The charging socket of a pool robot is watertight itself, but its contacts should stay dry and clean in the pool. It needs a stopper that the owner cannot lose.

- Datum: the socket's axis and the housing's face.
- The socket lies in a round pocket, 23 mm across and 5 mm deep. Its flange, 19.5 mm across and 2 mm thick, lies on the pocket's floor.
- A fixing point 21 mm to one side has a spigot 4.6 mm across and 1.2 mm high, under a screw with a 7 mm washer that stops on the spigot.
- Nothing may stand out from the face by more than 6 mm.
- Opened with wet fingers before each charge.
- Water to 2 m, chlorine, sand.
- 50,000 a year.

Stopper, tether and pull tab are one piece of silicone, so nothing can part or get lost. It stays soft in pool water and bends easily at the tether.

A thin skirt goes into the pocket round the socket's flange. It carries one bead, 0.25 mm larger in radius than the pocket. A single bead on a free skirt gives way easily, so the plug goes in with little force. Water pressure then holds it shut.

The skirt is 4.2 mm deep and stops short of the pocket's floor. A 26 mm disc, 1.5 mm thick, rests on the housing.

The tether is as thick as the disc, so the washer squeezes it by a fifth on its 1.2 mm spigot. On the other side a tab ends in a ridge for the fingernail, 5 mm out from the face. The flat side is the parting line, and the piece is pressed in a simple two-part mould.

The part in CadQuery (millimetres):

```python
"""Socket plug. One bead on its free skirt seals in the socket's pocket; z = 0 lies on the housing."""

import math
import cadquery as cq

SPIGOT = 4.6
POD_Z0 = 16
SOCKET_AT = (10, -33)
TETHER_AT = (-11, -33)
PLUG_BORE, PLUG_BEAD, TETHER_T, SOCKET_Z = 23, 0.25, 1.5, 21  # SOCKET_Z - POD_Z0 is the depth of the socket's pocket
SOCKET_HEAD = 19.5


def tan(degrees):
    return math.tan(math.radians(degrees))


tether, r, inner, deep = TETHER_AT[0] - SOCKET_AT[0], PLUG_BORE / 2, SOCKET_HEAD / 2 + 0.25, SOCKET_Z - POD_Z0 - 0.8
tab = r + 6

# tether and pull tab
strap = cq.Workplane("XY").center((tether + tab) / 2, 0).slot2D(tab - tether + 9, 9).extrude(-TETHER_T)
tether_hole = cq.Workplane("XY").center(tether, 0).circle(SPIGOT / 2 + 0.1).extrude(-TETHER_T)

# grip
more = 3.5 * tan(2)
grip = (
    cq.Workplane("XY", origin=(tab + 0.8, 0, -TETHER_T))
    .rect(1.6 + 2 * more, 7 + 2 * more)
    .workplane(offset=-3.5)
    .rect(1.6, 7)
    .loft(ruled=True)
)

skirt = (
    cq.Workplane("XZ")
    .polyline([(inner, 0), (r - 0.15, 0), (r - 0.15, 1.2), (r + PLUG_BEAD, 1.6), (r + PLUG_BEAD, 2), (r - 0.15, 2.8), (r - 0.4, deep), (inner + 0.1, deep)])
    .close()
    .revolve(360, (0, 0), (0, 1))
)

result = (
    cq.Workplane("XY")
    .circle(r + 1.5)
    .extrude(-TETHER_T)
    .union(strap)
    .cut(tether_hole)
    .union(grip)
    .union(skirt)
)
```
